Datum: elbow axis (y) crossing the forearm's centre plane; x forward, z up; mm.
- Links a robot's elbow drive to its forearm and encloses three wrist motors. Light: the shoulder carries it. 300 a year.
- Elbow reducer, y −80: 130 spigot, 16 M6 at radius 72. Motor, y 85: 110 spigot, four M8 on 130.
- Motor plate, x 60: 203 x 130 about (39.5, 151); M5 at y −50/50/120, z 94/210; dowels (−24, 94), (104, 94). Motors fill y −53…132, z 112…201, reaching x −70, their sockets x −84.
- Neck, x 143: M6 at y −49/48/120, z 39.5; y −42/48/120, z 224.5; y −70.5/149.5, z 58/190; dowels (−70.5, 172), (149.5, 126). A 128 mm gear turns behind it about z 115.
- Rear cover, x −96: M5 at (−61, 79), (−59, 212), (140, 79), (138, 212).
- Damper, y −104: x 95, z 73; 24 spigot, M12.
- Cables: grommet 40 at x −56, y 156, z 104; clamp at x 104, y 160, z 70; bracket underneath, z −42, M5 at x 90.5/104/129.5, y 14.
- 800 N m peak; grease; dust.

The housing joins two crossing axes and must hold grease, so a single hollow casting suits it. A356 keeps it light. At 300 a year sand moulds are enough, with the core held through both open ends.

- The box has 8 mm walls round the motors, thinned to 6 mm over the reducer's seat, and spans x −96 to 143, which covers the motors and leaves room for their plugs at the rear.
- A hub 190 mm across runs through its foot. Reducer and motor seats are bored on one axis, with an 8 mm web between them. At 800 N m each reducer screw passes only 800/(16 x 0.072) = 690 N.
- A ledge 20 mm deep carries the motor plate. Its window, 191 x 99.5 mm, lets the plate go in from the front with all three motors on it.
- The front is recessed to 134 mm round the 128 mm gear.
- A jaw under the front gives the cable bracket a flat seat, and a boss on the near side carries the damper.
- Taper-plug ports fill and drain both gear rooms.
- Seats are milled from four sides; ledge and underside are tapped in a jig.

The part in CadQuery (millimetres):

```python
"""Elbow housing."""

import math
import cadquery as cq


class Cut:
    def __init__(self, kind, way, size, top, floor, at=((0, 0),), fine=0):
        self.kind, self.way, self.size = kind, way, size
        self.top, self.floor, self.at, self.fine = top, floor, at, fine


def circle(radius, angles, centre=(0, 0)):
    """Places on a circle: so many at even steps, or at the angles listed."""
    angles = [360 * k / angles for k in range(angles)] if isinstance(angles, int) else angles
    return [(centre[0] + radius * math.cos(math.radians(a)), centre[1] + radius * math.sin(math.radians(a))) for a in angles]


def spot(way, level, at=(0, 0)):
    """A place whose z points that way."""
    (u, v), sign = at, 1 if way[0] == "+" else -1
    if way[1] == "X":
        plane = cq.Plane((level, u, v), (0, 1, 0), (sign, 0, 0))
    elif way[1] == "Y":
        plane = cq.Plane((u, level, v), (1, 0, 0), (0, sign, 0))
    else:
        plane = cq.Plane((u, v, level), (1, 0, 0), (0, 0, sign))
    return cq.Location(plane)


def pitch_of(cut):
    return cut.fine or PITCH[cut.size]


def plug_tap(way, top, floor, at=((0, 0),)):
    """The port of a DIN 906 plug, whose taper thread tightens in it about flush."""
    return Cut("tap", way, PLUG, top, floor, at, fine=PLUG_PITCH)


LOWER_ARM = 700
ELBOW_OFFSET = 115
ELBOW_RANGE = (-180, 75)
STOCK, DRAFT, LEAD_IN, POCKET_CORNER = 3, 1.5, 0.5, 11
MARK, MARK_DEPTH = 3, 1.5
PITCH = {3: 0.5, 4: 0.7, 5: 0.8, 6: 1, 8: 1.25, 10: 1.5, 12: 1.75, 16: 2, 20: 2.5, 22: 1.5}
CORNERS = (45, 135, 225, 315)
PLUG = 10
PLUG_PITCH = 1
FIXTURE_HOLE = 6.6
DOWEL = 6
MOTOR_CIRCLE, MOTOR_SPIGOT = 130, 110
REDUCER_FLANGE, REDUCER_FLANGE_TO, REDUCER_SPIGOT = 160, 20, 130
REDUCER_CASE_AT = circle(72, 16)
ARM_CLAMP_SCREWS = 19.5
WRIST_CLAMP_POWER, WRIST_CLAMP_SCREWS = 14.5, 23
ARM_FOOT_R = 90
ARM_HEAD_R = 68
OUTPUT_FACE = -100
ARM_TAPER = math.degrees(math.asin((ARM_FOOT_R - ARM_HEAD_R) / LOWER_ARM))
OVERRUN = 2
DAMPER_SPIGOT, DAMPER_SUNK, DAMPER_FACE, DAMPER_SIZE = 24, 8, -104, 44
ELBOW_FREE = math.radians(180 - (ELBOW_RANGE[1] - ELBOW_RANGE[0]) / 2 - OVERRUN)
ELBOW_DAMPER_AT = circle((ARM_HEAD_R + DAMPER_SIZE / 2) / math.sin(ELBOW_FREE - math.radians(ARM_TAPER)), [90 + sum(ELBOW_RANGE) / 2])
PLATE_REAR = 60
FINAL_LEVEL = 123
HOUSE_FRONT = 143
ROLL_AT = (0, ELBOW_OFFSET)
PLATE_SIZE, PLATE_AT = (203, 130), (39.5, 151)
PLATE_SCREW_AT = [(y, z) for y in (-50, 50, 120) for z in (94, 210)]
PLATE_DOWEL_AT = [(-24, 94), (104, 94)]
HOUSE_NEAR, HOUSE_PARTING, HOUSE_FAR, HOUSE_TOP, HOUSE_FLOOR, CASE_FLOOR, HOUSE_R, ROOF_R = -77, 30, 156, 232, 62, 32, 24, 35
HOUSE_REAR = -96
CASE_REAR = 65
ELBOW_HUB_R, ELBOW_NEAR, ELBOW_FAR, JAW, JAW_FRONT = 95, OUTPUT_FACE + REDUCER_FLANGE_TO, 85, -42, 178
JAW_SIDE = [(20, JAW - 4, 8), (JAW_FRONT + 10, JAW - 4, 20), (HOUSE_FRONT + 4, CASE_FLOOR - 2, 30), (HOUSE_FRONT + 4, 66, 8), (20, 70, 8)]
JAW_POCKET = [(103, 33, 9), (103, JAW + 8, 22), (JAW_FRONT - 5, JAW + 8, 10), (133, 33, 9)]
HEEL_AT, HEEL_R = (-58, 46), 15  # the heel under the near rear corner, which the cover carries on
NECK_SCREW_AT = [*[(y, z) for near, z in ((-49, 39.5), (-42, 224.5)) for y in (near, 48, 120)], *[(y, z) for y in (-70.5, 149.5) for z in (58, 190)]]
NECK_DOWEL_AT = [(-70.5, 172), (149.5, 126)]
COVER_SCREW_AT = [(-61, 79), (-59, 212), (140, 79), (138, 212)]
GROMMET_AT, GROMMET_HOLE, FAR_CLAMP_AT = (-56, 104), 40, (104, 70)
UNDER_CLAMP_AT, BRACKET_FIX_AT = (-100, 14), (-106, 14)  # on the foot of the elbow bracket: its clamp, and its own screw
ELBOW_BRACKET_X = 210
JAW_SCREW_AT = [(ELBOW_BRACKET_X + x, y) for x, y in (*circle(ARM_CLAMP_SCREWS, (180, 0), UNDER_CLAMP_AT), BRACKET_FIX_AT)]
HOUSE_PLUG_AT = [(112, 150), (0, 20), (128, 90), (-20, 0)]  # wrist drive: fill, elbow gear: drain, wrist drive: drain, elbow gear: fill
HOUSE_SIDE_AT = [(x, z) for x in (-68, 100) for z in (197, 120)]
HUB_WEB, HUB_WEB_HOLE = (HOUSE_PARTING - 4, HOUSE_PARTING + 4), 44
HOUSE_FIXTURE = [
    Cut("drill", "+X", FIXTURE_HOLE, PLATE_REAR + STOCK, PLATE_REAR - 21, [(y, z) for y in (-8, 14, 34, 68, 88) for z in (92, 211)]),  # the motor plate shuts these
    Cut("drill", "+Y", FIXTURE_HOLE, HUB_WEB[1], HUB_WEB[0] - 1, circle(43, 6)),
]
HOUSE_CUTS = [
    Cut("face", "+X", (240, 218), HOUSE_FRONT + 9, HOUSE_FRONT, [(40, 139)]),
    Cut("pocket", "+X", (PLATE_SIZE[0] + 2, PLATE_SIZE[1] + 2), PLATE_REAR + STOCK + 1, PLATE_REAR, [PLATE_AT]),
    Cut("pocket", "+X", (56, 26), JAW_FRONT - 6, 76, [(14, JAW - 13)]),
    Cut("recess", "+X", 134, HOUSE_FRONT, FINAL_LEVEL - 3, [ROLL_AT]),  # room round the final gear
    Cut("tap", "+X", 6, HOUSE_FRONT, HOUSE_FRONT - 15, NECK_SCREW_AT),
    Cut("ream", "+X", DOWEL, HOUSE_FRONT, HOUSE_FRONT - 6, NECK_DOWEL_AT),
    Cut("ream", "+X", DOWEL, PLATE_REAR, PLATE_REAR - 6, PLATE_DOWEL_AT),
    Cut("face", "-X", (240, 216), HOUSE_REAR - 5, HOUSE_REAR, [(40, 128)]),
    Cut("tap", "-X", 5, HOUSE_REAR, HOUSE_REAR + 12, COVER_SCREW_AT),
    Cut("recess", "-Y", REDUCER_FLANGE + 4, ELBOW_NEAR - STOCK, ELBOW_NEAR),
    Cut("seat", "-Y", REDUCER_SPIGOT, ELBOW_NEAR, ELBOW_NEAR + 46),
    Cut("tap", "-Y", 6, ELBOW_NEAR, ELBOW_NEAR + 14, REDUCER_CASE_AT),
    Cut("face", "-Y", (44, 44), DAMPER_FACE - STOCK, DAMPER_FACE, ELBOW_DAMPER_AT),
    Cut("seat", "-Y", DAMPER_SPIGOT, DAMPER_FACE, DAMPER_FACE + DAMPER_SUNK + 1, ELBOW_DAMPER_AT),
    Cut("tap", "-Y", 12, DAMPER_FACE, DAMPER_FACE + 27, ELBOW_DAMPER_AT),
    Cut("tap", "-Y", 6, HOUSE_NEAR, HOUSE_NEAR + 6, HOUSE_SIDE_AT),
    Cut("pocket", "+Y", (149, 149), ELBOW_FAR + STOCK, ELBOW_FAR, [(-15, -15)]),
    Cut("seat", "+Y", MOTOR_SPIGOT, ELBOW_FAR, ELBOW_FAR - 5),
    Cut("tap", "+Y", 8, ELBOW_FAR, ELBOW_FAR - 18, circle(MOTOR_CIRCLE / 2, CORNERS)),
    Cut("recess", "+Y", GROMMET_HOLE, HOUSE_FAR, HOUSE_FAR - 10, [GROMMET_AT]),
    # The holes under a clamp: two for its screws, and one for the screw that fixes its lower half.
    Cut("tap", "+Y", 5, HOUSE_FAR + 4, HOUSE_FAR - 7.5, circle(WRIST_CLAMP_SCREWS, (0, 180), FAR_CLAMP_AT)),
    Cut("tap", "+Y", 3, HOUSE_FAR + 4, HOUSE_FAR + 4 - 6.5, circle(WRIST_CLAMP_POWER / 2 + 1, [0], FAR_CLAMP_AT)),
    plug_tap("+Y", HOUSE_FAR, HOUSE_FAR - 16, HOUSE_PLUG_AT[:1]),
]
HOUSE_TAPS = [
    Cut("tap", "+X", 5, PLATE_REAR, PLATE_REAR - 13, PLATE_SCREW_AT),
    Cut("tap", "-Z", 5, JAW, JAW + 13, JAW_SCREW_AT),
    plug_tap("-Z", -ELBOW_HUB_R, -54, [HOUSE_PLUG_AT[1]]),
    plug_tap("-Z", CASE_FLOOR, CASE_FLOOR + 18, [HOUSE_PLUG_AT[2]]),
    plug_tap("-X", -ELBOW_HUB_R, -54, [HOUSE_PLUG_AT[3]]),
    # A drilled dot. The two dots of a joint stand in line at its zero.
    Cut("drill", "-Y", MARK, HOUSE_NEAR, HOUSE_NEAR + MARK_DEPTH, [(0, ELBOW_HUB_R + 5)]),
]


def outline(corners):
    """A polygon of (u, v, corner radius)."""
    sketch = cq.Sketch().face(cq.Wire.makePolygon([cq.Vector(u, v, 0) for u, v, _ in corners], close=True))
    for u, v, radius in corners:
        sketch = sketch.reset().vertices(cq.selectors.NearestToPointSelector((u, v, 0))).fillet(radius)
    return sketch.reset()


def rectangle(u0, v0, u1, v1, radius):
    return outline([(u0, v0, radius), (u1, v0, radius), (u1, v1, radius), (u0, v1, radius)])


def disc(radius, at=(0, 0)):
    return cq.Sketch().push([at]).circle(radius).reset()


def drafted(sketch, place, height, edge=0, draft=DRAFT):
    """A boss or pocket that rises from the place with draft, its far edge rounded."""
    solid = cq.Workplane("XY").placeSketch(sketch).extrude(height, taper=draft)
    if edge:
        solid = solid.faces(">Z").edges().fillet(edge)
    return cq.Workplane(obj=solid.val().moved(place))


def sideways(sketch, start, end, edge=0, draft=DRAFT):
    """The same along y, from an outline in x and z."""
    solid = drafted(sketch, spot("-Y", start), abs(end - start), edge, draft)
    return solid if end < start else solid.mirror("XZ", (0, start, 0))


def astride(sketch, near, far, rounds=(0, 0), parting=0):
    """A boss that rises both ways along y from the parting."""
    return sideways(sketch, parting, near, rounds[0]).union(sideways(sketch, parting, far, rounds[1]))


def lengthways(sketch, start, end, edge=0):
    """A prism along x, from an outline in y and z."""
    return drafted(sketch, spot("+X", start), end - start, edge, draft=0)


def gabled(solid, rear):
    """Gives the rear end, which crosses the parting, its draft; the ridge runs along z."""
    reach = 200
    back = rear + reach * math.tan(math.radians(DRAFT))
    gable = (
        cq.Workplane("XY")
        .polyline([
            (rear, HOUSE_PARTING),
            (back, HOUSE_PARTING - reach),
            (rear + reach, HOUSE_PARTING - reach),
            (rear + reach, HOUSE_PARTING + reach),
            (back, HOUSE_PARTING + reach),
        ])
        .close()
        .extrude(HOUSE_TOP + 10)
    )
    return solid.intersect(gable)


def hole_outline(cut):
    """Half the section of a round feature, as (radius, z) under its top."""
    r, depth = cut.size / 2, abs(cut.top - cut.floor)
    if cut.kind == "seat":
        return [(0, 0), (r + LEAD_IN, 0), (r, -LEAD_IN), (r, -depth), (0, -depth)]
    wall = [(0, 0), (r, 0), (r, -depth)]
    if cut.kind == "recess":
        return [*wall, (0, -depth)]
    if cut.kind in ("tap", "ream"):
        r, lead = ((cut.size - pitch_of(cut)) / 2, 2 * pitch_of(cut)) if cut.kind == "tap" else (r - 0.125, 1)
        wall, depth = [*wall, (r, -depth), (r, -depth - lead)], depth + lead
    return [*wall, (0, -depth - 0.6 * r)]


def machine(body, cuts):
    """Takes faces, seats and holes off the body."""
    for cut in cuts:
        if cut.kind in ("face", "pocket"):
            tool = (
                cq.Workplane("XY")
                .rect(*cut.size)
                .extrude(-abs(cut.top - cut.floor))
                .edges("|Z")
                .fillet(POCKET_CORNER if cut.kind == "pocket" else 1)
            )
        else:
            tool = cq.Workplane("XZ").polyline(hole_outline(cut)).close().revolve(360, (0, 0, 0), (0, 1, 0))
        tools = [tool.val().moved(spot(cut.way, cut.top, at)) for at in cut.at]
        body = body.cut(cq.Workplane("XY").newObject(tools))
    return body


def house_section(floor, inset=0):
    """The elbow box across y and z; the roof falls and the floor rises away from the parting."""
    slope, r, big = math.tan(math.radians(1.1)), HOUSE_R - inset, ROOF_R - inset
    near, far, low, high = HOUSE_NEAR + inset, HOUSE_FAR - inset, floor + inset, HOUSE_TOP - inset
    a, b = slope * (HOUSE_PARTING - near), slope * (far - HOUSE_PARTING)
    return outline([(near, low + a, r), (HOUSE_PARTING, low, 500), (far, low + b, r), (far, high - b, big), (HOUSE_PARTING, high, 500), (near, high - a, big)])


def house_core():
    """Motor room, the window in the ledge, and gear room."""
    core = lengthways(house_section(HOUSE_FLOOR, 8), HOUSE_REAR - 8, PLATE_REAR - 20)
    for at in COVER_SCREW_AT:
        core = core.cut(lengthways(disc(10, at), HOUSE_REAR - 8, HOUSE_REAR + 20, 4))
    core = core.cut(sideways(disc(REDUCER_FLANGE / 2 + 3), HOUSE_NEAR, HOUSE_NEAR + 24, 4))
    for at in HOUSE_SIDE_AT[:2]:
        core = core.cut(sideways(disc(9, at), HOUSE_NEAR, HOUSE_NEAR + 13, 2))
    core = core.union(lengthways(rectangle(-55.5, 104, 135.5, 203.5, 8), PLATE_REAR - 21, PLATE_REAR + 4))
    for low, rear in ((80, PLATE_REAR + STOCK), (46, CASE_REAR + 12)):
        core = core.union(lengthways(rectangle(-64, low, 143, 218, 12), rear, HOUSE_FRONT + 8))
    return core


def cast_elbow_housing():
    heel = outline([(HOUSE_REAR - 4.5, 90, 6), (HOUSE_REAR - 4.5, HEEL_AT[1] - HEEL_R - 2, 6), (-70, 4, 6), (-50, 90, 6)])
    clamp_boss = rectangle(FAR_CLAMP_AT[0] - 32, FAR_CLAMP_AT[1] - 10, FAR_CLAMP_AT[0] + 32, FAR_CLAMP_AT[1] + 10, 6)
    return (
        lengthways(house_section(HOUSE_FLOOR), HOUSE_REAR - 5, HOUSE_FRONT + 5)
        .union(gabled(lengthways(house_section(CASE_FLOOR), CASE_REAR - 1, HOUSE_FRONT + 5), CASE_REAR))
        .union(astride(disc(ELBOW_HUB_R), ELBOW_NEAR - STOCK, ELBOW_FAR + STOCK, (5, 12), HOUSE_PARTING))
        .union(astride(outline(JAW_SIDE), HOUSE_NEAR + 0.5, HOUSE_PARTING + 12, (5, 5), HOUSE_PARTING))
        .union(astride(heel, HOUSE_NEAR + 2, HOUSE_PARTING + 12, (3, 3), HOUSE_PARTING))
        .cut(sideways(outline(JAW_POCKET), HOUSE_NEAR - 1, -4, 5, 2))
        .cut(sideways(disc(REDUCER_SPIGOT / 2 - 3.5), ELBOW_NEAR - STOCK, HUB_WEB[0]))
        .cut(sideways(disc(MOTOR_SPIGOT / 2 - 3), ELBOW_FAR + STOCK, HUB_WEB[1]))
        .cut(sideways(disc(HUB_WEB_HOLE / 2), HUB_WEB[0], HOUSE_PARTING))
        .cut(sideways(disc(HUB_WEB_HOLE / 2), HUB_WEB[1], HOUSE_PARTING))
        .union(sideways(disc(22, ELBOW_DAMPER_AT[0]), HOUSE_NEAR + 8, DAMPER_FACE - STOCK))
        .union(sideways(clamp_boss, HOUSE_FAR - 2, HOUSE_FAR + 4))
    )


house = cast_elbow_housing().cut(house_core())
house = machine(house, [*HOUSE_CUTS, *HOUSE_TAPS, *HOUSE_FIXTURE])

result = house
```
